Under a toy car, three AA cells lie in a bay that opens downward, and this part closes it. Measured from the floor, the chassis plate lies between z = 6.5 and 8 mm, and the cells come down to about z = 8.2. The opening runs from x = 40.8 to 89.9 and y = -27.6 to 27.6. In the wall at y = +27.6 to 29 there are two notches, 6.6 wide, centred on x = 58 and 75 and open up to z = 9.7; beyond them the chassis plate continues. A boss at (58, -20) ends at z = 8 and takes a 2.2 mm tapping screw with a 1.6 mm waist, 2 mm long, under its head. Toy rules ask that only a tool opens the bay and that the screw can't get lost. The part carries the cells' 70 g and knocks from play; 200,000 a year.

Two tabs on one side and one screw on the other hold the door, so a parent has a single screw to turn.

The plate is 48.5 x 54.6 mm, which leaves 0.3 mm all round, and 1.5 mm thick, so that it lies flush with the chassis. The tabs are 6 mm wide and 1.3 mm thick. They stand on the plate's inner face and reach 3.2 mm past the bay's edge, through the notches and onto the chassis plate. The door goes in tilted, tabs first.

The screw hole is 1.9 mm: wider than the 1.6 mm waist and narrower than the 2.2 mm thread. Once driven through, the screw turns freely and stays in the door.

It is moulded in ABS like the chassis around it, with the gate on a tab, where nobody sees it.

The part in build123d (millimetres):

```python
"""Battery door."""

import math
from build123d import *

WHEEL_D = 34
AXLE_AT = (58, WHEEL_D / 2)
FLOOR_Z = (6.5, 8)
BAY_X = (40.8, 89.9)
BAY_Y = 27.6
DOOR_TABS, DOOR_TAB_W, DOOR_SCREW = (AXLE_AT[0], 75), 6, (AXLE_AT[0], -20)
WAIST = 1.6


def toward(a, b):
    return math.degrees(math.atan2(b[1] - a[1], b[0] - a[0]))


def step(a, length, angle):
    return (a[0] + length * math.cos(math.radians(angle)), a[1] + length * math.sin(math.radians(angle)))


def spot(axis, u, v, w):
    """The point at w along an axis; u and v are the other two coordinates, in the order x, y, z."""
    return {"x": (w, u, v), "y": (u, w, v), "z": (u, v, w)}[axis]


def slab(outline, start, end, draft=0, axis="z", r=0):
    """An outline with corner radius r, extruded from start to end; with draft it narrows on the way."""
    by = abs(end - start) * math.tan(math.radians(draft))
    low, high = ([spot(axis, u, v, w) for u, v in points] for points, w in ((outline, start), (inset(outline, by), end)))
    faces = [Face(Wire.make_polygon(points)) for points in (low, high)]
    if r:
        faces = [f.fillet_2d(radius, f.vertices()) for f, radius in zip(faces, (r, r - by))]
    if not draft:
        return Solid.extrude(faces[0], spot(axis, 0, 0, end - start))
    if r:
        return Solid.make_loft([f.outer_wire() for f in faces], True)
    sides = [Face(Wire.make_polygon([low[k - 1], low[k], high[k], high[k - 1]])) for k in range(len(low))]
    return Solid(Shell(faces + sides))


def block(us, vs, start, end, draft=0, axis="z", r=0):
    return slab([(us[0], vs[0]), (us[1], vs[0]), (us[1], vs[1]), (us[0], vs[1])], start, end, draft, axis, r)


def rod(at, start, end, d, draft=0, axis="z"):
    """A pin, hole or boss of diameter d at its start; with draft it narrows toward its end."""
    plane, length = Plane(spot(axis, *at, start), z_dir=spot(axis, 0, 0, end - start)), abs(end - start)
    return Solid.make_cone(d / 2, d / 2 - length * math.tan(math.radians(draft)), length, plane) if draft else Solid.make_cylinder(d / 2, length, plane)


def inset(outline, by):
    """A polygon moved inward."""
    out, n = [], len(outline)
    sign = math.copysign(1, sum(a[0] * b[1] - b[0] * a[1] for a, b in zip(outline, outline[1:] + outline[:1])))
    for i, p in enumerate(outline):
        a, b = toward(outline[i - 1], p), toward(p, outline[(i + 1) % n])
        turn = (b - a + 180) % 360 - 180
        out.append(step(p, by / math.cos(math.radians(turn / 2)), a + turn / 2 + 90 * sign))
    return out


CUT = Mode.SUBTRACT

z0, z1 = FLOOR_Z
with BuildPart() as door:
    add(block((BAY_X[0] + 0.3, BAY_X[1] - 0.3), (-BAY_Y + 0.3, BAY_Y - 0.3), z1, z0, r=1))
    for x in DOOR_TABS:
        add(block((x - DOOR_TAB_W / 2, x + DOOR_TAB_W / 2), (BAY_Y - 2.2, BAY_Y + 3.2), z1, z1 + 1.3))
    add(rod(DOOR_SCREW, 0, 10, WAIST + 0.3), mode=CUT)  # under the thread's size: the screw stays in the door

result = door.part
```
